This chassis carries the rail devices and control board of a heater controller and slides endways into the case before it is wired; 400 are needed a year. Positions are in mm, x from the case's middle and y from its front wall. The end opening reaches from y = 18 to 242, and the case is 397 long inside. M4 supports stand at x = 0 and ±170, y = 32 and 148. A 190 long rail centred at (-85, 90) takes three M4 screws 80 apart. The board takes four M4 screws on 88 x 48 round (110, 140), with at least 8 of air beneath. Cables are tied down, from above, at (-35, 31), (35, 43), (60, 56), (60, 98), (135, 98), (35, 205), (-10, 210) and (-70, 210). A hand may press on the rail devices with 200 N. Dry indoor air.

Everything here is holes and small raised forms in a flat sheet, which suits a turret punch with standard tools. Precoated galvanised DX51D, 1.5 mm thick, needs no painting afterwards.

The plate is 360 x 200 mm with 4 mm corners and lies from y = 22 to 222, so it clears the end opening by 4 mm at the tighter side.

The rail lies midway between the two rows of supports, 116 mm apart. If it spreads the 200 N over the 170 mm between supports, the plate sees 200 x 116 / 4 / (170 x 1.5² / 6) = 91 MPa.

Holes are 4.5 mm at the supports, 5.4 mm for the rail's clinch nuts and 7.1 mm for the board's pressed standoffs.

For the cables, eight bridges 20 mm long and 4 mm wide are pushed up from the sheet. They leave 2 mm above its surface, so a tie threads under them from above and no separate clips are needed.

The part in build123d (millimetres):

```python
"""Mounting plate."""

from build123d import *

SHEET = 1.5
CLEAR = {3: 3.4, 4: 4.5, 8: 9}
CLINCH = {3: (4.2, 6.3, 1.5), 4: (5.4, 7.9, 2)}  # hole, body, height
STANDOFF_D = 7.1
PLATE, PLATE_Y, PLATE_GRID = (360, 200, 4), 122, (170, 116, 3, 2)  # its screws lie evenly about the rail
RAIL_X, RAIL_Y, RAIL_GRID = -85, 90, (80, 0, 3, 1)
BOARD_X = 110
BOARD_Y = 140
BOARD_GRID = (88, 48, 2, 2)
PLATE_HOLES = {CLEAR[4]: ((0, RAIL_Y), PLATE_GRID), CLINCH[4][0]: ((RAIL_X, RAIL_Y), RAIL_GRID), STANDOFF_D: ((BOARD_X, BOARD_Y), BOARD_GRID)}
TIES = {"feed": (-35, 31), "cover": (35, 43), "inlet": (60, 56), "earth a": (135, 98), "earth b": (60, 98),
        "drive": (35, 205), "zone 2": (-10, 210), "zone 1": (-70, 210)}
BRIDGE_L, BRIDGE_W, BRIDGE_H = 20, 4, 3.5  # the ties are threaded under these from above

with BuildPart() as ramp:
    with BuildSketch(Plane.XZ):
        Trapezoid(BRIDGE_L, BRIDGE_H, 45, align=(Align.CENTER, Align.MIN))
    extrude(amount=BRIDGE_W / 2, both=True)
with BuildPart() as plate:
    with BuildSketch():
        with Locations((0, PLATE_Y)):
            RectangleRounded(*PLATE)
        for d, (middle, grid) in PLATE_HOLES.items():
            with Locations(middle), GridLocations(*grid):
                Circle(d / 2, mode=Mode.SUBTRACT)
    extrude(amount=SHEET)
    with Locations(*TIES.values()):
        add(Pos(0, 0, SHEET) * ramp.part)
        add(ramp.part, mode=Mode.SUBTRACT)

result = plate.part
```
